- Joins a drone's leg to its landing skid.
- Datum: the point where the two axes cross, at 90°. Both are aluminium tubes of 20 mm outside diameter.
- The skid runs straight through. It has a 3.4 mm cross hole at the datum, at right angles to the leg.
- The leg's square end stops 10.1 mm from the datum. The next fitting on the leg begins 127 mm up.
- A hard landing brings 427 N up from the ground. The leg is splayed 20°, so 146 N of that acts across it. The skid touches the ground 163 mm beyond the leg, so up to 70 N m also tries to tilt the two tubes against each other.
- The leg must come out again for repair, undamaged and without drilling.
- Mud, stones, wet crop and chemicals.
- 1,600 a year.

The leg's end stops 0.1 mm above the skid, so a landing passes from tube to tube and the fitting mainly has to keep them square. I mould it in PA6-GF30 and drill both bores to size afterwards, because moulded bores need draft and a clamp needs a parallel fit.

The skid's sleeve is 38 mm long and 27 mm outside, with a 20.1 mm bore and a wall of about 3.5 mm. An M3 bolt through two bosses and the skid's cross hole stops it from sliding or turning.

The branch reaches 50 mm from the datum, so it holds 40 mm of leg against the 146 N. Its root, 26 mm outside and 20.1 mm inside, sees 63 MPa from the 70 N m. A sharp corner between branch and sleeve would at least double that, to over 125 MPa, and damp PA6-GF30 bears about 110 MPa. A 4 mm fillet there keeps the peak to about 1.5 times, some 95 MPa, which still calls for a drop test. The branch is slit on both sides, with a pair of ears on each slit, so two M3 screws close it evenly and the leg stays undrilled here. The leg's bore is drilled to 20.1 mm, like the sleeve's: the slits don't reach the inner 14 mm of its seat, so at 20.0 mm a leg slightly over size would jam there. The screws take up the difference.

The part in CadQuery (millimetres):

```python
"""Skid tee. A sleeve along x with a branch that is slit on both sides."""

import math
import cadquery as cq

GEAR_D = 20
SOCKET_D = 27
TEE_HALF = 19
TEE_REACH = 50
TEE_EAR_AT = 41
EAR_OUT = 15.5
EAR_HALF = 7

SIDES = (1, -1)

TEE_BOSS = 14
TEE_FILLET = 4  # in the corner between branch and sleeve, where a hard landing pulls hardest
BORE_D = GEAR_D + 0.1

tee = (
    cq.Workplane("ZY", origin=(TEE_HALF, 0, 0))
    .circle(SOCKET_D / 2)
    .extrude(2 * TEE_HALF)
    .union(cq.Workplane("XZ").circle((SOCKET_D - 1) / 2).extrude(-TEE_REACH))
)
# the corner is the only edge that is neither straight nor a circle; it is rounded before the bosses interrupt it
tee = tee.edges().filter(lambda e: e.geomType() not in ("LINE", "CIRCLE")).fillet(TEE_FILLET)

# A barrel for a pinch screw on each side
for s in SIDES:
    pinch_ear = (
        cq.Workplane("XZ", origin=(s * EAR_OUT, TEE_EAR_AT, 0))
        .polyline([(0, -EAR_HALF), (4.3, -EAR_HALF), (4.5, 0), (4.3, EAR_HALF), (0, EAR_HALF)])
        .close()
        .revolve(360, (0, 0, 0), (0, 1, 0))
    )
    tee = tee.union(pinch_ear)

bosses = (
    cq.Workplane("XZ")
    .polyline([(0, -TEE_BOSS), (4, -TEE_BOSS), (4.3, 0), (4, TEE_BOSS), (0, TEE_BOSS)])
    .close()
    .revolve(360, (0, 0, 0), (0, 1, 0))
)
tee = tee.union(bosses)

# The slit of the clamp, through both ears
pinch_slit = (
    cq.Workplane("YZ")
    .polyline([(TEE_REACH + 1, -1.2), (TEE_REACH + 1, 1.2), (24, 0.75), (24, -0.75)])
    .close()
    .extrude(24, both=True)
)
pinch_holes = (
    cq.Workplane("XY", origin=(0, TEE_EAR_AT, -EAR_HALF - 1))
    .pushPoints([(s * EAR_OUT, 0) for s in SIDES])
    .circle(3.4 / 2)
    .extrude(2 * EAR_HALF + 2)
)
tee = tee.cut(pinch_slit).cut(pinch_holes)

sleeve_hole = cq.Workplane("ZY", origin=(TEE_HALF + 1, 0, 0)).circle(BORE_D / 2).extrude(2 * TEE_HALF + 2)
# The branch's hole as a twist drill leaves it
branch_hole = (
    cq.Workplane("XY")
    .polyline([
        (0, TEE_REACH),
        (BORE_D / 2, TEE_REACH),
        (BORE_D / 2, 6),
        (0, 6 - BORE_D / 2 / math.tan(math.radians(59))),
    ])
    .close()
    .revolve(360, (0, 0, 0), (0, 1, 0))
)
boss_hole = cq.Workplane("XY", origin=(0, 0, -TEE_BOSS - 1)).circle(3.4 / 2).extrude(2 * TEE_BOSS + 2)

result = tee.cut(sleeve_hole).cut(branch_hole).cut(boss_hole)
```
